At each end of a rover's wrist shaft, a lever turns the digging bucket. The shaft ends in a 7.9 mm square, 5.7 mm long, beyond a shoulder, with an M4 thread in its end. The lever carries a block 22 mm wide that begins 48 mm from the axis, by two M4 screws at 52.5 and 61.5 mm. The drive peaks at 12 N m, and one lever may have to take all of it. One of the two also ends the travel: it must meet 4 mm pins on a 21 mm radius when its centreline is 34.9° short of each pin. Two are needed a year, both alike, to work in sand.

The pins fix the width: 21 × sin 34.9° = 12 mm from the centreline to a pin's middle, less the pin's 2 mm radius, makes 10 mm a side. So the lever is 20 mm wide, with straight flanks and a round end about the shaft.

It is milled from 6 mm of 7075, because the corners of a small square press hard on the hole. The hole is broached to 8 mm, so the 7.9 mm square always goes in. The lever is also 0.3 mm thicker than the square is long, so the end screw and its washer clamp it against the shoulder. That alone does not take up the play in turning: an M4 screw's 7 kN, at a friction of 0.15 and a radius of 5 mm, holds 5 N m at best of the 12. Beyond that the lever slips until the square's corners bear, 0.05 mm at 3.8 mm from the middle of a flat, or 0.75° each way. So the square must be set in gap-filling retaining compound at assembly.

Beside the hole, the 6 × 20 mm section less 8.2 mm has a modulus of 372 mm³. All 12 N m on one lever is then 32 MPa. Two 4.5 mm holes take the block's screws.

The part in CadQuery (millimetres):

```python
"""Bucket lever."""

import cadquery as cq

CLEAR = {2.5: 2.9, 3: 3.4, 4: 4.5, 5: 5.5, 6: 6.6, 8: 9}  # ISO 273 medium
LEVER_T = 6
LEVER_L = 66
LEVER_W = 20
LEVER_SQUARE = 8
LEVER_SCREWS = (52.5, 61.5)


def square_hole(across, low, high):
    """A broached square, with the marks of its pilot hole."""
    plane = cq.Workplane("XY", origin=(0, 0, low))
    square = plane.rect(across, across).extrude(high - low)
    pilot = plane.circle(across / 2 + 0.1).extrude(high - low)
    return square.union(pilot)


lever = (
    cq.Workplane("XY")
    .moveTo(0, -LEVER_W / 2)
    .lineTo(LEVER_L + 1, -LEVER_W / 2)
    .lineTo(LEVER_L + 1, LEVER_W / 2)
    .lineTo(0, LEVER_W / 2)
    .threePointArc((-LEVER_W / 2, 0), (0, -LEVER_W / 2))
    .close()
    .extrude(LEVER_T)
    .edges("|Z and >X")
    .fillet(2)
    .cut(square_hole(LEVER_SQUARE, 0, LEVER_T))
    .faces(">Z")
    .workplane(origin=(0, 0, LEVER_T))
    .pushPoints([(x, 0) for x in LEVER_SCREWS])
    .hole(CLEAR[4])
)

result = lever
```
